A range sensor on a field robot sits in a small housing that is aimed by hand before a run. This part carries the housing on a crossbar. Measure from the bar's axis.

- The bar is 12 mm square, with an M4 thread in the middle of its front face.
- The housing's floor lies 19 mm below the axis. It has two M3 threads: the pivot 42 mm ahead of the axis, and a second one 22 mm further ahead.
- The housing pans 22° each way from straight ahead, stops there, and must hold at any angle between.
- The housing is 50 mm wide and reaches 80 mm ahead of the axis.
- Someone aiming it may lean on this part's front edge with 20 N.
- Screws must be reachable from below and in front.
- Vibration and dew; two a year.

Panning needs a flat floor with a pivot and a clamp, and the bar needs an upright face. A folded angle gives both. It is 3 mm aluminium 5052-H32, laser-cut, so the curved slot costs no extra set-up.

The shelf runs 64 mm forward from the bar's face. It has a 3.2 mm pivot hole and, 22 mm ahead of that, a 3.4 mm slot whose ends stop an M3 screw at 22° each way. The shelf is 20 mm wide at the root and 30 mm at the front, where it leaves metal round the slot's ends.

Leaning on the front edge bends the root by 20 N × 61 mm. With a modulus of 20 × 3²/6 = 30 mm³ that is 41 MPa.

The 29 mm upright has one 4.5 mm hole for the M4 screw. Only friction keeps the shelf from turning on it, so it has to be squared up as it is tightened.

The part in CadQuery (millimetres):

```python
"""Sensor shelf."""

import math
import cadquery as cq

CROSSBAR = 12
ARM_T, SHELF_W = 3, 20  # the sheet's thickness, and the shelf's width at the root
RANGE_HOOD_PIVOT = (38, -42)
RANGE_HOOD_FLOOR = -19
PAN_LIMIT = 22
PAN_SLOT_R = 22
CLEAR = {2: 2.4, 3: 3.4, 4: 4.5, 5: 5.5}  # clearance holes; a hole at a screw's own size is tapped


def arc_slot(plane, centre, r, angles, width, depth):
    """A curved slot for a clamp screw of M3, which meets its ends at those angles."""
    play = math.degrees((width - 3) / 2 / r)
    start, end = angles[0] + play, angles[1] - play
    middle = (start + end) / 2

    def polar(radius, angle):
        a = math.radians(angle)
        return centre[0] + radius * math.cos(a), centre[1] + radius * math.sin(a)

    inner, outer = r - width / 2, r + width / 2
    return (
        plane.moveTo(*polar(inner, start))
        .threePointArc(polar(inner, middle), polar(inner, end))
        .tangentArcPoint(polar(outer, end), relative=False)
        .threePointArc(polar(outer, middle), polar(outer, start))
        .tangentArcPoint(polar(inner, start), relative=False)
        .close()
        .extrude(depth)
    )


y, z, pivot = -CROSSBAR / 2, RANGE_HOOD_FLOOR - ARM_T, RANGE_HOOD_PIVOT[1]
top = CROSSBAR / 2 + 1
bend = 2 * ARM_T  # outside radius of the fold

bracket = (
    cq.Workplane("YZ")
    .moveTo(y - 12, z)
    .lineTo(y - bend, z)
    .tangentArcPoint((y, z + bend), relative=False)
    .lineTo(y, top)
    .lineTo(y - ARM_T, top)
    .lineTo(y - ARM_T, z + bend)
    .tangentArcPoint((y - bend, z + ARM_T), relative=False)
    .lineTo(y - 12, z + ARM_T)
    .close()
    .extrude(SHELF_W / 2, both=True)
)

front = pivot - PAN_SLOT_R - 6
floor = cq.Workplane("XY", origin=(0, 0, z))
plate = (
    floor.polyline([(SHELF_W / 2, y - 12), (-SHELF_W / 2, y - 12), (-15, front + 8), (-15, front), (15, front), (15, front + 8)])
    .close()
    .extrude(ARM_T)
    .edges("|Z")
    .edges("<Y")
    .fillet(4)
)

pan_slot = arc_slot(
    cq.Workplane("XY", origin=(0, 0, z)), (0, pivot), PAN_SLOT_R, (-90 - PAN_LIMIT, -90 + PAN_LIMIT), CLEAR[3], ARM_T
)
pivot_hole = cq.Workplane("XY", origin=(0, pivot, z)).circle(3.2 / 2).extrude(ARM_T)
mount_hole = cq.Workplane("XZ", origin=(0, y, 0)).circle(CLEAR[4] / 2).extrude(ARM_T)

result = bracket.union(plate).cut(pan_slot).cut(pivot_hole).cut(mount_hole)
```
